Heat from a video processor has to cross a small air gap into the metal can over it. Please fill that gap.

Datum: the middle of the processor's top face. The processor is 7 × 7 mm and gives off 0.8 W. The can's flat inner face lies 0.4 mm away and extends well beyond the chip on every side. The can is soldered to the same board, so its distance varies a little from one unit to the next, and the filler must touch both faces every time without loading the chip hard. It is placed in the can before the can goes on, and has to stay there on its own. Allow no more than 5 K across it. The product is used indoors and nothing moves here. We build 150,000 a year, with one in each.

The gap varies with soldering, so a soft sheet is better than a hard spacer. Heat-conducting silicone also clings to the can while it is turned over and fitted.

The sheet is 0.5 mm thick and is squeezed by a fifth to fill the 0.4 mm gap. That leaves 0.1 mm to take up variation before contact is lost. The pad is 7 × 7 mm, the full face of the chip; a larger one would conduct no more from it.

With a common 3 W/m K grade, the drop is 0.8 × 0.0004 / (3 × 49 × 10⁻⁶) = 2.2 K, under the 5 K allowed. The pad is die-cut from sheet, with 0.5 mm corner radii.

CAD program (FreeCAD, mm):

```python
"""Chip pad."""

import FreeCAD as App
import Part
from FreeCAD import Vector

HEAT_PAD = (7, 7)
CHIP_PAD_T = 0.5


def make_heat_pad(thickness):
    pad = Part.makeBox(HEAT_PAD[0], HEAT_PAD[1], thickness, Vector(-HEAT_PAD[0] / 2, -HEAT_PAD[1] / 2, 0))
    corners = [e for e in pad.Edges if e.BoundBox.ZLength > thickness / 2]
    return pad.makeFillet(0.5, corners)


result = make_heat_pad(CHIP_PAD_T)
Part.show(result)
```
